We need the cylinder tube of a magnetic gripper, 1,500 a year. It stands between two end pieces, from z = 0 to 39 mm, and shares their outline: 40.5 mm square, with corners turned to 52.2 mm. An acetal piston with an O-ring runs in it on a 32 mm bore. At each end a 31.9 mm spigot, 2.5 mm long, enters with an O-ring of its own. Four M4 tie screws pass through on a 29 mm square. A 2.5 mm pin stands 3 mm out of each end piece at x = -17, y = -10, and the tube must fit one way only. Two round 4 mm magnetic switches slide in from the top along the rear face (+y), at x = ±8, and clamp anywhere along it with a screw. Air works at 0.6 MPa and is proofed at 0.9 MPa, at 5 to 70 degrees C.

Outline, screw channels and switch slots all run the full length, so an extruded 6063-T6 profile brings them at no machining cost. At 1,500 a year it repays its die. Each length is sawn, faced, bored to 32 mm and hard anodised, which gives piston and seals a hard surface.

The slots are 4.2 mm round behind a 3 mm mouth, so a switch can't fall out. At x = ±8 they leave 1.7 mm of wall to the bore under the clamp screws. Six more slots on the front and sides come as near as 0.7 mm; at proof pressure that wall sees about 0.9 x 16/0.7 = 21 MPa.

A 30 degree cone at each end of the bore lets the O-rings in without cutting them. The pin holes are 2.6 mm wide and 3.6 mm deep, a slip fit. Because they lie off both centre lines and both diagonals, a turned or upended tube doesn't go on.

CAD program (OpenSCAD, mm):

```openscad
// Barrel. A length of the profile, bored, with a lead-in for the seals and a dowel's hole at each end.

$fn = 192;

LEAD_IN = 0.3;
SEAL_LEAD_IN = 0.5;  // length of the 30 degree cone that a seal passes
SEAL_LEAD_R = SEAL_LEAD_IN * tan(30);
WIDTH = 40.5;
CORNER_D = 52.2;
BARREL_L = 39;
SEAM_EDGE = 0.2;
BORE = 32;
DOWEL_X = -17;
DOWEL_Y = -10;
DOWEL_HOLE = 2.6;
DOWEL_DEPTH = 3.6;
TIE_PITCH = 29;
TIE_HOLE = 4.5;
TIE_POINTS = [for (p = [[1, 1], [-1, 1], [-1, -1], [1, -1]]) p * TIE_PITCH / 2];
SLOT_MOUTH = 3;
SLOT_D = 4.2;
SLOT_PITCH = 11;
SLOT_SHIFT = 0.6;  // the pairs on the front and sides lie off the middle of their faces
SLOT_DEPTH = 4.2;
SLOT_Y = WIDTH / 2 - SLOT_DEPTH + SLOT_D / 2;
SWITCH_PITCH = 16;  // one slot a switch, each with 1.7 of wall under its clamp screw
eps = 0.01;

// The square with turned corners that base, barrel and cap share.
module housing_outline() {
    intersection() {
        circle(d = CORNER_D);
        square(WIDTH, center = true);
    }
}

// The housing's outline at full length, with its end edges chamfered.
module blank() {
    hull() {
        linear_extrude(BARREL_L)
            offset(delta = -SEAM_EDGE) housing_outline();
        translate([0, 0, SEAM_EDGE])
            linear_extrude(BARREL_L - 2 * SEAM_EDGE) housing_outline();
    }
}

module slot() {
    circle(d = SLOT_D);
    translate([-SLOT_MOUTH / 2, -SLOT_DEPTH])
        square([SLOT_MOUTH, SLOT_DEPTH]);
}

// The openings of the extruded profile: bore, screw channels and eight slots.
module section_openings(bore) {
    circle(d = bore);
    for (p = TIE_POINTS)
        translate(p) circle(d = TIE_HOLE);
    for (s = [[0, SLOT_SHIFT, SLOT_PITCH],
              [90, -SLOT_SHIFT, SLOT_PITCH],
              [180, 0, SWITCH_PITCH],
              [270, -SLOT_SHIFT, SLOT_PITCH]])
        rotate(s[0])
            for (side = [-1, 1])
                translate([s[1] + side * s[2] / 2, -SLOT_Y]) slot();
}

// Seal lead-in and dowel hole, cut upwards from z = 0.
module end_cuts() {
    translate([0, 0, -eps])
        cylinder(r1 = BORE / 2 + SEAL_LEAD_R + eps * tan(30),
                 r2 = BORE / 2 - eps * tan(30),
                 h = SEAL_LEAD_IN + 2 * eps);
    translate([DOWEL_X, DOWEL_Y, -eps]) {
        cylinder(d = DOWEL_HOLE, h = DOWEL_DEPTH + eps);
        cylinder(r1 = DOWEL_HOLE / 2 + LEAD_IN + eps,
                 r2 = DOWEL_HOLE / 2 - eps,
                 h = LEAD_IN + 2 * eps);
    }
}

module barrel() {
    difference() {
        blank();
        translate([0, 0, -eps])
            linear_extrude(BARREL_L + 2 * eps) section_openings(BORE);
        end_cuts();
        translate([0, 0, BARREL_L]) mirror([0, 0, 1]) end_cuts();
    }
}

barrel();
```
